This link of a spraying robot's arm holds two motor joints on parallel axes 418 mm apart, and its cables must pass inside from one to the other. From the face that the shoulder joint turns on, that joint needs an 85 mm bearing seat up to 26 mm with twelve M4 screws on a 75 circle, an 85 mm gear seat from 36 mm, room for a 97 mm motor case, and a 116 mm round rim for a cap, slanted by 12° and 129 mm up on the axis; the elbow's face lies 10 mm higher, with 70 mm seats up to 22 and from 31 mm, twelve M3 screws on a 62 circle, an 84 mm case and a 98 mm rim at 111 mm. Each barrel ends 4 mm above its joint's face, and a lip seal in that gap runs on its end. The gear's cup, 62 mm across at the shoulder and 50 at the elbow, reaches down through the barrel to the bearing's inner ring. A hose clamp 36 mm wide, bored 80 mm, grips the link 210 mm from the shoulder. Peak torque is 204 N m at the shoulder and 107 at the elbow; 200 a year, in paint mist.

A closed hollow shape with cables inside suits a casting. At 200 a year that means sand casting in A356, with one core for the whole inside.

Two barrels, 116 and 98 mm across, are joined by a round tube with a 4.5 mm wall. The tube narrows to 80 mm and runs straight for 50 mm, which gives the clamp its seat. There, 204 N m on 19,100 mm³ is only 11 MPa, so the wall is a matter of casting and stiffness, not strength. Seams between tube and barrels are rounded by 6 mm.

In each barrel a bulkhead, 10 mm thick at the shoulder and 9 at the elbow, stands between bearing and gear. The joint's screws pass through it and clamp both.

Both barrels open to the same side, so their seats, end faces and slanted rims are milled in the same set-ups. That keeps the two axes parallel.

The part in CadQuery (millimetres):

```python
"""Upper arm."""

import math
import cadquery as cq

CLEAR = {3: 3.4, 4: 4.5}


class Joint:
    """One size of arm joint. z runs along its axis from the face of the link that it turns, x toward its own link."""

    wall = 4.5

    def __init__(self, d, side, long, cap, ring_d, ring_pcd, ring_screw, cup_d, outer_top, spline_z, case_z):
        self.d = d  # outside
        self.side = side  # where the link leaves it
        self.long = long  # to the top of the cap
        self.cap = cap  # the cap's height
        self.ring_d = ring_d  # output bearing and circular spline
        self.ring_pcd = ring_pcd
        self.ring_screw = ring_screw
        self.cup_d = cup_d  # flexspline
        self.outer_top = outer_top  # heights: outer ring, bulkhead, circular spline
        self.spline_z = spline_z
        self.case_z = case_z
        self.rim = long - cap


J25 = Joint(116, 69, 141, 12, 85, 75, 4, 62, 26, 36, 46)
J20 = Joint(98, 59, 121, 10, 70, 62, 3, 50, 22, 31, 39)
SEAM = 4
SLANT = 12
UPPER_ARM = 418
UPPER_ROWS = [(0, 54), (60, 53), (120, 47), (185, 40), (235, 40), (300, 43), (360, 46), (UPPER_ARM, 46)]  # along the link, radius

SHOULDER = cq.Location((0, 0, 0))
ELBOW_Z = J25.side - J20.side
ELBOW = cq.Location((UPPER_ARM, 0, ELBOW_Z), (0, 0, 1), 180)  # the elbow joint in the upper arm
BLEND, OVER = 6, 25  # the radius between barrel and link; how far a barrel is drawn past its ends before they are cut


def turned(points):
    """A solid of revolution about z, from points (diameter, height)."""
    return (
        cq.Workplane("XZ")
        .polyline([(d / 2, z) for d, z in points])
        .close()
        .revolve(360, (0, 0, 0), (0, 1, 0))
    )


def rim_plane(j):
    """The slanted face that the cap lies on; it rises toward the link."""
    c, s = math.cos(math.radians(SLANT)), math.sin(math.radians(SLANT))
    return cq.Plane(origin=(0, 0, j.rim), xDir=(c, 0, s), normal=(-s, 0, c))


def link_tube(rows, z, wall=0):
    """A waisted link along x: round sections through the rows, straight where the clamp sits."""
    points = [(x, r - wall) for x, r in rows]
    along = [(1, 0), (1, 0)]
    return (
        cq.Workplane("XY", origin=(0, 0, z))
        .moveTo(*points[0])
        .spline(points[1:4], tangents=along, includeCurrent=True)
        .lineTo(*points[4])
        .spline(points[5:], tangents=along, includeCurrent=True)
        .lineTo(points[-1][0], 0)
        .lineTo(points[0][0], 0)
        .close()
        .revolve(360, (0, 0, 0), (1, 0, 0))
    )


def upper_arm_skin():
    shoulder = cq.Workplane("XY", origin=(0, 0, -OVER)).cylinder(
        J25.long + 2 * OVER, J25.d / 2, centered=(True, True, False)
    )
    elbow = cq.Workplane("XY", origin=(UPPER_ARM, 0, ELBOW_Z - OVER)).cylinder(
        J20.long + 2 * OVER, J20.d / 2, centered=(True, True, False)
    )
    skin = shoulder.union(elbow).union(link_tube(UPPER_ROWS, J25.side))
    # Rounds the seams where the link runs into its barrels; the long splines are the link's own
    return (
        skin.edges()
        .filter(lambda e: e.geomType() == "BSPLINE" and e.BoundingBox().xlen < 50)
        .fillet(BLEND)
    )


def barrel_room(j):
    """The cast room of a barrel: a conical floor, then an even wall."""
    inside = j.d - 2 * j.wall
    return (
        turned([
            (0, j.spline_z + 2),
            (j.ring_d - 6, j.spline_z + 2),
            (inside, j.case_z - 3),
            (inside, j.long + OVER),
            (0, j.long + OVER),
        ])
        .edges("%CIRCLE")
        .edges(">>Z[1]")
        .fillet(2)
    )


def bearing_end(j):
    """Keeps a link's room out of the barrel's thick end."""
    return turned([(0, 0), (j.d, 0), (j.d, j.spline_z + 10), (0, j.spline_z + 6)])


def finish_barrel(arm, j, place):
    """Both ends of a barrel, its room, the seats of bearing and circular spline, and their screw holes."""
    bottom = cq.Workplane("XY", origin=(0, 0, SEAM)).circle(j.d / 2 + 2 * BLEND).extrude(-2 * OVER)
    top = cq.Workplane(rim_plane(j)).circle(j.d / 2 + 2 * BLEND).extrude(3 * OVER)
    seat = j.ring_d + 0.03
    seats = turned([
        (0, SEAM),
        (seat + 1, SEAM),
        (seat, SEAM + 0.5),
        (seat, j.outer_top),
        (j.cup_d + 4, j.outer_top),
        (j.cup_d + 4, j.spline_z),
        (seat, j.spline_z),
        (seat, j.spline_z + 8),
        (0, j.spline_z + 8),
    ])
    screws = (
        cq.Workplane("XY", origin=(0, 0, j.outer_top))
        .polarArray(j.ring_pcd / 2, 15, 360, 12)
        .circle(CLEAR[j.ring_screw] / 2)
        .extrude(j.spline_z - j.outer_top)
    )
    for tool in (bottom, top, barrel_room(j), seats, screws):
        arm = arm.cut(tool.val().moved(place))
    return arm


def upper_arm_room():
    return (
        link_tube(UPPER_ROWS, J25.side, J25.wall)
        .cut(bearing_end(J25))
        .cut(bearing_end(J20).val().moved(ELBOW))
    )


def make_upper_arm():
    arm = upper_arm_skin().cut(upper_arm_room())
    arm = finish_barrel(arm, J25, SHOULDER)
    return finish_barrel(arm, J20, ELBOW)


result = make_upper_arm()
```
